- Carries the batteries and the electronics tray in the nose of an unmanned aircraft.
- Datum: x from the centreline, y aft of the nose, z up from the ground, in mm.
- Support: a 32 wide ledge along each side of the hull, top at z 533. The part is bonded to both with epoxy, 0.1 thick.
- Hull inside half-width at that height: 150 at y 100, 206 at y 250, 249 at y 450. A wall closes the bay at y 622.
- Two batteries, each 92 wide, 160 long and 2.15 kg, centred at x ±56, y 178. Each is held by two 25 wide straps, 45 ahead of and behind its middle.
- The tray stands on four M4 rubber mounts at x ±150, y 282 and 542. With its boxes it weighs about 1.6 kg.
- Load factor 3.8 g.
- 30 a year, each as light as practical.

A flat plate across both ledges is enough. It is 6 mm plywood, laser-cut and sealed. Its sides follow the hull 4 mm inside the skin, so it drops in without touching and still rests on about 28 mm of each ledge. The epoxy there holds it down, so it needs no screws.

The batteries load it most. At 3.8 g each weighs 80 N, about 110 mm from the middle of its ledge, which gives 8.8 N·m. If only a strip as long as the battery worked, less two strap slots, 106 mm of wood would remain: 636 mm³ and 14 MPa. Plywood carries that easily.

Eight slots, 27 × 6 mm, lie right against the batteries' sides, so the straps pull straight down. The tray needs support only at its four mounts, so a 240 × 220 mm window between them saves about 210 g. The mounts' studs pass 4.5 mm holes.

The part in build123d (millimetres):

```python
"""Shelf. x and y are the brief's; its underside is drawn on z = 0 and lies 533.1 above the ground."""

import math
from build123d import *

SIDES = (1, -1)  # port, starboard
BOND = 0.1
PLY = 6
CLEAR = {3: 3.4, 4: 4.5, 5: 5.5, 6: 6.6, 8: 9}  # clearance holes
POD_SEAM = 530  # height of the widest line, where hull and decks meet
POD_DRAFT = 1.5
POD_ROWS = [  # inside the skin: y, half width, top, bottom, fullness above, fullness below
    (2, 0, 530, 530, 2.1, 2.1),
    (25, 84, 610, 450, 2.1, 2.1),
    (100, 150, 688, 384, 2.2, 2.2),
    (250, 206, 772, 310, 2.4, 2.4),
    (450, 249, 838, 238, 2.6, 2.7),
    (700, 282, 866, 182, 2.9, 3.1),
    (1000, 302, 872, 158, 3.2, 3.4),
    (1300, 308, 872, 158, 3.6, 3.4),
    (1620, 308, 870, 172, 3.6, 3.4),
    (1920, 287, 851, 184, 3.0, 3.3),
    (2120, 205, 781, 234, 2.8, 3.0),
    (2220, 105, 675, 352, 2.5, 2.6),
    (2253, 0, 530, 530, 2.3, 2.3),
]
SILL_Y = (90, 1960)
STRAP_WIDTH = 25
SHELF_Y, SHELF_GAP, TRAY_Y = (SILL_Y[0], 570), 4, 412
BATTERY_X, BATTERY_Y, BATTERY_SIZE, BATTERY_STRAPS = 56, 178, (92, 160, 76), (-45, 45)
DAMPER_AT = (150, 130)


def tan(degrees):
    return math.tan(math.radians(degrees))


def steps(start, end, count):
    return [start + (end - start) * k / count for k in range(count + 1)]


def fair(stations, rows):
    """A curve through the rows that never overshoots them."""
    runs = [b - a for a, b in zip(stations, stations[1:])]
    rates = [[(v - u) / h for u, v in zip(a, b)] for a, b, h in zip(rows, rows[1:], runs)]
    slopes = [rates[0], *([2 * p * q / (p + q) if p * q > 0 else 0 for p, q in zip(a, b)] for a, b in zip(rates, rates[1:])), rates[-1]]

    def at(station):
        k = max(0, min(sum(station >= s for s in stations) - 1, len(runs) - 1))
        h, t = runs[k], (station - stations[k]) / runs[k]
        return [(1 + 2 * t) * (1 - t) ** 2 * a + t * (1 - t) ** 2 * h * p + t * t * (3 - 2 * t) * b + t * t * (t - 1) * h * q for a, b, p, q in zip(rows[k], rows[k + 1], slopes[k], slopes[k + 1])]

    return at


def spline(points):
    return Edge.make_spline(points, parameters=list(range(len(points))))


def outline(corners):
    """A face from corners (x, y) or (x, y, radius)."""
    points = [Vector(*c[:2]) for c in corners]
    ends, edges = [], []
    for k, (corner, point) in enumerate(zip(corners, points)):
        back, ahead = (points[k - 1] - point).normalized(), (points[(k + 1) % len(points)] - point).normalized()
        run = corner[2] / tan(back.get_angle(ahead) / 2) if len(corner) > 2 else 0
        ends.append((point + back * run, point + ahead * run, -back))
    for k, (start, end, way) in enumerate(ends):
        edges += [Edge.make_line(ends[k - 1][1], start)] + ([Edge.make_tangent_arc(start, way, end)] if start != end else [])
    return facing_up(edges)


def facing_up(edges):
    face = Face(Wire(edges))
    return face if face.normal_at().Z > 0 else -face


POD_NOSE, POD_TAIL = POD_ROWS[0][0], POD_ROWS[-1][0]


def pod_station(y):
    return math.acos(1 - 2 * (y - POD_NOSE) / (POD_TAIL - POD_NOSE))


POD_LINES = fair([pod_station(row[0]) for row in POD_ROWS], [row[1:] for row in POD_ROWS])


def pod_ring(u, way):
    half, top, bottom, above, below = POD_LINES(u)
    return (half, top - POD_SEAM, above) if way > 0 else (half, POD_SEAM - bottom, below)


def pod_half_width(y, z):
    half, high, full = pod_ring(pod_station(y), z - POD_SEAM)
    rise = abs(z - POD_SEAM)
    return (half - tan(POD_DRAFT) * rise) * (1 - (rise / high) ** full) ** (1 / full) if rise < high else 0


def rounded(x0, x1, y0, y1, radius):
    return outline([(x0, y0, radius), (x1, y0, radius), (x1, y1, radius), (x0, y1, radius)])


def disc(x, y, d):
    return Pos(x, y) * Face(Wire.make_circle(d / 2))


def rectangle(x0, x1, y0, y1):
    return outline([(x0, y0), (x1, y0), (x1, y1), (x0, y1)])


def pattern(across, along, x=0, y=0):
    return [(x + i * across / 2, y + j * along / 2) for i in SIDES for j in SIDES]


def plate(face, thickness, waste=()):
    with BuildPart() as blank:
        with BuildSketch():
            add(face)
            for opening in waste:
                add(opening, mode=Mode.SUBTRACT)
        extrude(amount=thickness)
    return blank.part


SHELF_TOP = POD_SEAM + PLY / 2 + BOND + PLY
DAMPERS = pattern(2 * DAMPER_AT[0], 2 * DAMPER_AT[1])

port, starboard = ([Vector(side * (pod_half_width(y, SHELF_TOP) - SHELF_GAP), y) for y in steps(*SHELF_Y, 16)] for side in SIDES)
face = facing_up([spline(port), spline(starboard), Edge.make_line(port[0], starboard[0]), Edge.make_line(port[-1], starboard[-1])])
slots = [rectangle(x + way * BATTERY_SIZE[0] / 2, x + way * (BATTERY_SIZE[0] / 2 + PLY), BATTERY_Y + y - STRAP_WIDTH / 2 - 1, BATTERY_Y + y + STRAP_WIDTH / 2 + 1) for x in (BATTERY_X, -BATTERY_X) for way in SIDES for y in BATTERY_STRAPS]
window = rounded(-DAMPER_AT[0] + 30, DAMPER_AT[0] - 30, TRAY_Y - DAMPER_AT[1] + 20, TRAY_Y + DAMPER_AT[1] - 20, 30)

result = plate(face, PLY, [*slots, window, *(disc(x, TRAY_Y + y, CLEAR[4]) for x, y in DAMPERS)])
```
